The output shaft of a small servo needs an upper bearing next to the horn.

- Shaft: glass-filled nylon, ø5.94 mm. It swells in damp, so allow about 0.06 mm of play. It covers the lower 2.8 mm of the bearing.
- Housing: a plastic tower with a ø8.97 mm seat, whose mouth has a 0.3 mm chamfer that opens to ø9.6 mm. A ledge closes its top, and the shaft's collar turns below, 3.12 mm from the ledge.
- Load: 62 N sideways at stall.
- Motion: to and fro over 180 degrees, at up to 400 degrees/s.
- Life: no oiling after assembly; dust and −10 to 50 °C.
- Quantity: 100,000 a year, for a servo that sells at about 15 dollars.

The load is modest and the motion slow: 62 / (5.94 x 2.8) is 3.7 MPa, at about 21 mm/s on the shaft's surface. Oil-filled sintered bronze handles that without service and costs less than a ball bearing. At this volume it is pressed, sintered and sized, which gives an accurate bore.

The bore is 6.00 mm for the 0.06 mm of play. The outside is 9.00 mm, so it presses 0.03 mm tight into the seat. At 3.0 mm long it leaves 0.12 mm to the collar.

Both ends have a 0.2 mm bevel that finishes in a flat land 0.15 mm wide. The bevel ends at ø8.7 mm and helps the bush find its seat, whose own chamfer then leads the full ø9.00 mm in. The land spares the press punches a feather edge. The ends are alike, so it can go in either way round.

The model, in OpenSCAD:

```openscad
// Output bush.

$fn = 96;

BUSH_BORE = 6;
BUSH_D = 9;
BUSH_H = 3;

module output_bush() {
    // each chamfer ends in a land, so that the punches have no feather edge
    step = BUSH_D / 2 - 0.15;
    bevel = 0.2;
    end = [[BUSH_BORE / 2, 0], [step - bevel, 0], [step, bevel], [BUSH_D / 2, bevel]];
    rotate_extrude()
        polygon(concat(end, [for (i = [len(end) - 1 : -1 : 0]) [end[i][0], BUSH_H - end[i][1]]]));
}

output_bush();
```
